Users of a vacuum oven open the pump line with this valve, slowly enough not to stir up powders, and its body must hold 1 mbar against the room's air at room temperature; 600 a year. It sits behind a 1.77 mm panel with an 18.5 mm hole: a stem threaded M12 x 1.25 rises 5 mm in four turns, and when shut the O-ring on its nose, 8 mm across before it is squeezed, seals in a 7.5 mm bore 27.3 mm behind the panel's face, while a 14 mm gland from 1 to 11 mm in front of that face is held by an M18 x 1 cap nut. The chamber's line joins from the side, 20 mm behind the face, and the pump's leaves straight to the rear, both by G1/4 fittings with 12 mm studs and 18 mm copper rings; there is 22 mm of room below the stem's axis and 56 mm to the outer side.

The side fitting needs a flat face for its copper ring, and a round bar has none. The body is therefore sawn from 44.45 x 25.4 mm flat brass bar, which cuts freely, and turned from both ends. Only the side port is milled.

The bar's width comes from that port. Its hole ends 15.1 mm deep, 22.2 - 15.1 = 7.1 mm from the axis, just clear of the 12.4 mm relief under the stem's thread. In a 38.1 mm bar it would end at 4 mm and break into the relief.

The seat is reamed to 7.5 mm. Its lead-in slopes 20° a side and opens to 8.5 mm, wider than the 8 mm ring, and both edges are rounded to 0.5 mm so that they don't cut it. The side passage enters above the seat, so the ring alone parts the two lines.

The M18 x 1 neck passes through the panel, which a nut clamps against the body's shoulder. The same thread takes the gland's cap.

The model, in CadQuery:

```python
"""Vacuum valve body."""

import math
import cadquery as cq

STOUT = 1.52
PIPE_THREAD = (13.16, 1.337)  # G1/4, ISO 228: diameter, pitch
PORT_DEPTH = 12.5
SPOT_FACE, SPOT_DEPTH = 20, 0.3  # the rings' seats, ISO 1179-1
PIPE_RUN_OUT = 1.7
OVERLAY_T = 0.25
PANEL_T = STOUT + OVERLAY_T
NECK_TOP = 10
PACKING_FLOOR = 1
SEAT_ANGLE, SEAT_LAND, SEAT_BLEND = 40, 0.5, 0.5  # the O-ring's lead-in, ISO 3601-2: 20 degrees a side, 1.4 long, both edges rounded
RELIEF_OVER = 0.4  # the room under the stem's thread is so much wider than it

BAR = (44.45, 25.4)  # along the side port, and across it
NECK = 18
PACKING = 14  # the bore that takes the gland
THREAD = 12
PITCH = 1.25
RELIEF = 4  # three pitches under the thread, for the tap's lead and for the stem to run on
SEAT = 7.5
THREAD_END = -16  # this and the next three from the panel's face
SIDE_PORT = -20
SEAT_AT = -24.5
END = -43.5
PASSAGE = 7  # drilled on from a port's floor


def drill_point(d):
    return d / 2 / math.tan(math.radians(59))


def tap_drill(d, pitch):
    return round(d - pitch, 1)


def pipe_port(plane):
    """The room of a blind tapped hole, along the plane's normal; the drill goes PIPE_RUN_OUT pitches further."""
    d, pitch = PIPE_THREAD
    floor = round(PORT_DEPTH + PIPE_RUN_OUT * pitch, 1)
    core = plane.circle(tap_drill(d, pitch) / 2).extrude(floor)
    return plane.circle(d / 2).extrude(PORT_DEPTH, combine=False).union(core)


def seat_room():
    """The room under the stem's thread: the seat's bore, its rounded lead-in, and the tap drill's point."""
    core, mouth = tap_drill(THREAD, PITCH), SEAT + 2 * SEAT_LAND
    lead_in = SEAT_LAND / math.tan(math.radians(SEAT_ANGLE / 2))
    section = (
        cq.Sketch()
        .polygon([
            (0, END),
            (SEAT / 2, END),
            (SEAT / 2, SEAT_AT - lead_in),
            (mouth / 2, SEAT_AT),
            (core / 2, SEAT_AT + drill_point(core - mouth)),
            (core / 2, THREAD_END),
            (0, THREAD_END),
            (0, END),
        ])
        .vertices(cq.selectors.BoxSelector((SEAT / 2 - 0.1, SEAT_AT - lead_in - 0.1, -1),
                                           (mouth / 2 + 0.1, SEAT_AT + 0.1, 1)))
        .fillet(SEAT_BLEND)
    )
    return cq.Workplane("XZ").placeSketch(section).revolve(360, (0, 0, 0), (0, 1, 0))


# The bar and its neck
body = (
    cq.Workplane("XY", origin=(0, 0, END))
    .box(*BAR, -PANEL_T - END, centered=(True, True, False))
    .union(cq.Workplane("XY", origin=(0, 0, END)).circle(NECK / 2).extrude(NECK_TOP - END))
    .faces(">Z").edges().chamfer(0.7)
)

# The stem's thread and the packing's bore
stem_room = (
    cq.Workplane("XZ")
    .polyline([
        (0, THREAD_END),
        (THREAD / 2, THREAD_END),
        (THREAD / 2, PACKING_FLOOR),
        (PACKING / 2, PACKING_FLOOR),
        (PACKING / 2, NECK_TOP - 1),
        (PACKING / 2 + 0.4, NECK_TOP),
        (0, NECK_TOP),
    ])
    .close()
    .revolve(360, (0, 0, 0), (0, 1, 0))
)
relief = cq.Workplane("XY", origin=(0, 0, THREAD_END)).circle((THREAD + RELIEF_OVER) / 2).extrude(-RELIEF)
body = body.cut(stem_room).cut(seat_room()).cut(relief)

# The port under the seat leads to the rear stub, the one at -x to the chamber
rear = cq.Workplane("XY", origin=(0, 0, END))
side = cq.Workplane("YZ", origin=(SPOT_DEPTH - BAR[0] / 2, 0, SIDE_PORT))
spot_face = side.circle(SPOT_FACE / 2).extrude(-SPOT_DEPTH, combine=False)
passage = side.circle(PASSAGE / 2).extrude(BAR[0] / 2 - SPOT_DEPTH, combine=False)

result = (
    body
    .cut(pipe_port(rear))
    .cut(pipe_port(side))
    .cut(spot_face)
    .cut(passage)
)
```
